- Five air tubes leave a therapy glove at the wrist. This part grips them there, so that a tug on the hoses doesn't reach the push-on joints inside.
- Tubes: polyurethane, 3 mm outside and 2 inside, in one row at 4.4 mm pitch. They must not be pinched shut.
- Hold each tube against a pull of about 5 N.
- Seat: a pocket 24 mm wide, 6.4 high and 3 long along the tubes, with round upper corners. Lips of 1.2 mm in front and behind keep the part from moving along the tubes. The pocket is open below until a curved shell closes it, 0.2 mm away at its nearest and 1.8 at one end.
- The tubes are threaded through before their far ends are bonded.
- Touches clothing and disinfectant; 200 a year.

The grip has to come from something softer than the tube, or the tube would close. A silicone sheet of Shore A 60, 3 mm thick, fills the pocket's length and needs no mould: a laser cuts outline and holes together.

Each hole is 2.6 mm for a 3 mm tube. The silicone stretches by 0.4 / 2.6 = 15% and holds the tube by friction, an estimated 7 N that a pull test must confirm. At 4.4 mm pitch the webs between the holes are 1.8 mm, with 1.9 above and below.

The outline is a slot shape, 24 x 6.4 mm, alike both ways up, so it can't be fitted wrongly. Closed holes keep the tubes from lifting out while the underside is open. The price is that one damaged tube can't be taken out sideways.

The part in CadQuery (millimetres):

```python
"""Strain relief."""

import cadquery as cq

DIGITS = ("index", "middle", "ring", "little", "thumb")
TUBE_PITCH = 4.4
COMB_T, COMB_H, COMB_HOLE = 3, 6.4, 2.6  # Shore A 60; each hole holds its tube with about 7 N


def make_strain_relief():
    return (
        cq.Workplane("XY")
        .slot2D(4 * TUBE_PITCH + COMB_H, COMB_H)
        .extrude(COMB_T)
        .faces(">Z")
        .workplane(origin=(0, 0, COMB_T))
        .rarray(TUBE_PITCH, 1, len(DIGITS), 1)
        .hole(COMB_HOLE)
    )


result = make_strain_relief()
```
